We need the base that carries a blower and its 6 kg motor on four rubber mounts, in the foot of an air shower's cabinet. The wheel turns at 2800 rpm.

Datum: the centre of the mounts, on their top faces. The mounts are 25 across and 30 high, with M6 studs, at x ±100, y ±225, and stand on the cabinet's floor. On the base stand:

- the blower's two side sheets of 2 mm steel, at x 35.5 to 37.5 and 107.5 to 109.5, each from y -203 to 203;
- the motor's stool, reaching to x -117.5, held by M6 bolts from above at x -97.5 and -17.5, y -112 and 72.

The cabinet's walls are at x -147.5 and 156. The first has a flange 1.5 thick at its foot, which lies on the cabinet's floor and reaches x -119. The blower goes in through an opening of 730 x 460. Room air at 5 to 40 °C passes over it, and a fine filter follows downstream. Make 600 a year.

Four mounts at the corners carry everything, so the plate between them must not flex under a running motor. I fold a shallow pan from 2 mm DC01, 240 x 490, with its walls turned down 26 all round. The walls stiffen every edge, and still end 6 above the cabinet's floor and 4.5 above the flange that lies on it.

The width of 240 takes in the whole stool, which ends at x -117.5 just over the bend, and leaves the outer side sheet on flat metal. The mounts sit 20 in from the edges, which keeps their rubber 5.5 off the walls. Their studs pass 7 mm holes.

Nobody can hold a nut under the base once it stands on its mounts, so four M6 clinch nuts take the stool's bolts from above. The side sheets are welded on.

Zinc-plated steel is cheaper than stainless, and is allowed here because the fine filter comes later in the air's path. The pan is plated after welding; its open underside lets the bath reach every face. Laser and press brake suffice.

CAD program (OpenSCAD, mm):

```openscad
// Blower base. z = 0 is the plate's top face, 2 above the mounts' top faces.

$fn = 96;
eps = 0.01;

BEND_R = 3;  // inside bend radius
SEAM = 0.2;  // fit-up gap of welded corners
CLINCH_D = 8.7;  // hole for an M6 clinch nut
BLOWER_AT = [42.5, -20, 280];
CHEEK_T = 2;
MOTOR_PLATE_T = 3;
MOUNT_X = 100;
MOUNT_Y = 225;
SKID_X = 5;
SKID_RIM = 20;
SKID_H = 26;
MOUNTS = [for (i = [-1, 1], j = [-1, 1]) [i * MOUNT_X, j * MOUNT_Y]];
MOTOR_Z = -CHEEK_T - MOTOR_PLATE_T;
MOTOR_FOOT_Z = [-135, -45];
STOOL_AT = [BLOWER_AT[0] + MOTOR_Z + (MOTOR_FOOT_Z[0] + MOTOR_FOOT_Z[1]) / 2 - SKID_X, BLOWER_AT[1]];
STOOL_BOLTS = [for (i = [-1, 1], j = [-1, 1]) [i * 40, j * 92]];

function arc(centre, r, from, to, n = $fn / 4) =
    [for (i = [0:n]) let (a = from + (to - from) * i / n) centre + r * [cos(a), sin(a)]];

module drill(points, d, depth) {
    for (p = points)
        translate([p[0], p[1], -depth - eps])
            cylinder(d = d, h = depth + 2 * eps);
}

// The section of a bent sheet: a floor on y = 0 between two walls.
module folded(size, height, t, r) {
    bend = r + t;
    left = [bend - size / 2, bend];
    right = [size / 2 - bend, bend];
    polygon(concat(
        [[-size / 2, height]],
        arc(left, bend, 180, 270),
        arc(right, bend, 270, 360),
        [[size / 2, height], [size / 2 - t, height]],
        arc(right, r, 360, 270),
        arc(left, r, 270, 180),
        [[t - size / 2, height]]
    ));
}

// A folded pan with closed corners, its floor on z = 0.
module pan(width, depth, height, t, r = BEND_R) {
    bend = r + t;
    wall_y = depth - 2 * (t + SEAM);

    rotate([90, 0, 90])
        linear_extrude(width - 2 * bend, center = true)
            folded(depth, height, t, r);
    rotate([90, 0, 0])
        linear_extrude(depth - 2 * bend, center = true)
            folded(width, height, t, r);

    for (x = [-width / 2, width / 2 - t])
        translate([x, -wall_y / 2, bend])
            cube([t, wall_y, height - bend]);
    for (y = [-depth / 2, depth / 2 - t])
        translate([-width / 2, y, bend])
            cube([width, t, height - bend]);
}

difference() {
    rotate([180, 0, 0])
        pan(2 * (MOUNT_X + SKID_RIM), 2 * (MOUNT_Y + SKID_RIM), SKID_H, t = CHEEK_T);
    drill(MOUNTS, 7, CHEEK_T);
    drill([for (p = STOOL_BOLTS) STOOL_AT + p], CLINCH_D, CHEEK_T);
}
```
